This gear must turn round a fixed post that rises through its middle. Heights are from its underside, in mm; it belongs to a small servo.

- Post: 5.1 diameter up to 0.4, tapering to 3.0 at 1.0, then 3.0 up to 2.5. Keep about 0.2 away.
- A coaxial pinion stands above the post from 2.6. Its toothed stub is 3.03 diameter, +0/-0.008, and 2.1 long; the wheel must carry it.
- Driving pinion at 6.45 centres: 9 teeth, module 0.3, 20°, shift +0.48, tip 3.46, reaching up to 1.55. Reduction 3.7 to 3.9.
- On that same axis another pinion of 6.32 diameter starts at 1.65, and a wheel of 10.16 diameter at 5.05.
- 57 mN m at stall, reversing; greased.
- 50,000 a year.

The post forces a bell: teeth at the foot, and a hub that climbs over the post to reach the pinion.

There are 34 teeth, shifted by -0.48 to suit the driver at 6.45 centres. The toothed disc is 1.3 high, which keeps it 0.35 under the neighbouring pinion. That pinion also limits the bell: 6.45 - 3.16 = 3.29, so a 6.2 diameter leaves 0.19.

The inside follows the post with 0.2 of room: 5.5 across for the first 0.6, a cone, then 3.4 up to 2.7. The cone has a drill point's angle, so the cavity is drilled from the back. Its wide part stays inside the disc; above that the bell's wall is 1.4.

The top 2.0 has a 3.0 bore for the pinion's stub. The pinion reaches 0.1 below the bell's ceiling, so it runs on the post and the wheel does not rub. 7075, hard anodised, keeps it light and wear-resistant.

The part in CadQuery (millimetres):

```python
"""Second wheel. A bell that covers the fixed post.

z = 0 is its underside. WHEEL_2_Z, BELL_TOP, POST_SHOULDER and POST_TOP are heights in the servo, where that underside lies at 17.3.
"""

from math import acos, atan, cos, hypot, pi, radians, sin, tan
import cadquery as cq


class Gear:
    def __init__(self, module, teeth, shift, backlash, tip_d):
        self.module = module
        self.teeth = teeth
        self.shift = shift
        self.backlash = backlash
        self.tip_d = tip_d

    @property
    def pitch_r(self):
        return self.module * self.teeth / 2

    @property
    def tip_r(self):
        return self.tip_d / 2

    @property
    def root_r(self):
        return self.pitch_r + self.module * (self.shift - DEDENDUM)


WHEEL_2 = Gear(0.3, 34, -0.48, 0.05, 10.5)
PRESSURE_ANGLE, DEDENDUM, HOB_TIP_R = 20, 1.25, 0.38  # ISO 53 rack, in modules
GEAR_CHAMFER = 0.15
WHEEL_2_Z = 17.3
WHEEL_2_H = 1.3
BELL_D = 6.2
BELL_TOP = 22
STUB_2_D = 3
POST_D = 5.1
POST_SHOULDER = 17.7
POST_NECK_D = 3
POST_TOP = 19.8
WHEEL_GAP = 0.2  # from a wheel to the mouldings round it


def turned(points):
    """A body of revolution about an upright axis, from its (radius, z) corners."""
    return cq.Workplane("XZ").polyline(points).close().revolve(360, (0, 0, 0), (0, 1, 0))


def polar(r, angle):
    return r * cos(angle), r * sin(angle)


def tooth_flank(gear):
    """(radius, half angle) up one side of a tooth: the fillet that the hob's round tip leaves, then the involute."""
    alpha, pitch_r, corner = radians(PRESSURE_ANGLE), gear.pitch_r, HOB_TIP_R * gear.module
    thickness = gear.module * (pi / 2 + 2 * gear.shift * tan(alpha)) - gear.backlash
    corner_depth = pitch_r - gear.root_r - corner
    corner_aside = thickness / 2 + corner_depth * tan(alpha) + corner / cos(alpha)
    flank = []
    for slope in (pi / 2 - (pi / 2 - alpha) * share for share in (0, 0.35, 0.6, 0.8, 1)):
        depth = corner_depth + corner * sin(slope)
        ahead = depth / tan(slope)
        flank.append((hypot(ahead, pitch_r - depth), (corner_aside - corner * cos(slope) + ahead) / pitch_r - atan(ahead / (pitch_r - depth))))
    foot_r = flank[-1][0]
    for r in (foot_r + (gear.tip_r - foot_r) * k / 5 for k in range(1, 6)):
        at_r = acos(pitch_r * cos(alpha) / r)
        flank.append((r, thickness / (2 * pitch_r) + (tan(alpha) - alpha) - (tan(at_r) - at_r)))
    return flank


def tooth_outline(gear):
    """Hobbed teeth, the first on +X."""
    flank, step = tooth_flank(gear), 2 * pi / gear.teeth
    root_r, root_half = flank[0]
    outline = cq.Workplane("XY").moveTo(*polar(root_r, -root_half))
    for a in (tooth * step for tooth in range(gear.teeth)):
        rising = [polar(r, a - half) for r, half in flank]
        falling = [polar(r, a + half) for r, half in reversed(flank)]
        outline = (
            outline.spline(rising[1:], includeCurrent=True)
            .threePointArc(polar(gear.tip_r, a), falling[0])
            .spline(falling[1:], includeCurrent=True)
            .threePointArc(polar(gear.root_r, a + step / 2), polar(gear.root_r, a + step - root_half))
        )
    return outline.close()


BELL_MOUTH_D, BELL_MOUTH_H = POST_D + 2 * WHEEL_GAP, POST_SHOULDER + WHEEL_GAP - WHEEL_2_Z
BELL_THROAT_D, BELL_THROAT_H = POST_NECK_D + 2 * WHEEL_GAP, POST_TOP + WHEEL_GAP - WHEEL_2_Z

cone_top = BELL_MOUTH_H + (BELL_MOUTH_D - BELL_THROAT_D) / 2 / tan(radians(59))
bell = (
    tooth_outline(WHEEL_2)
    .extrude(WHEEL_2_H)
    .union(cq.Workplane("XY").circle(BELL_D / 2).extrude(BELL_TOP - WHEEL_2_Z))
    .cut(turned([(0, 0), (BELL_MOUTH_D / 2, 0), (BELL_MOUTH_D / 2, BELL_MOUTH_H), (BELL_THROAT_D / 2, cone_top),
                 (BELL_THROAT_D / 2, BELL_THROAT_H), (0, BELL_THROAT_H)]))
    .cut(cq.Workplane("XY").circle(STUB_2_D / 2).extrude(BELL_TOP - WHEEL_2_Z))
    .faces(">Z").edges().chamfer(GEAR_CHAMFER)
)

result = bell
```
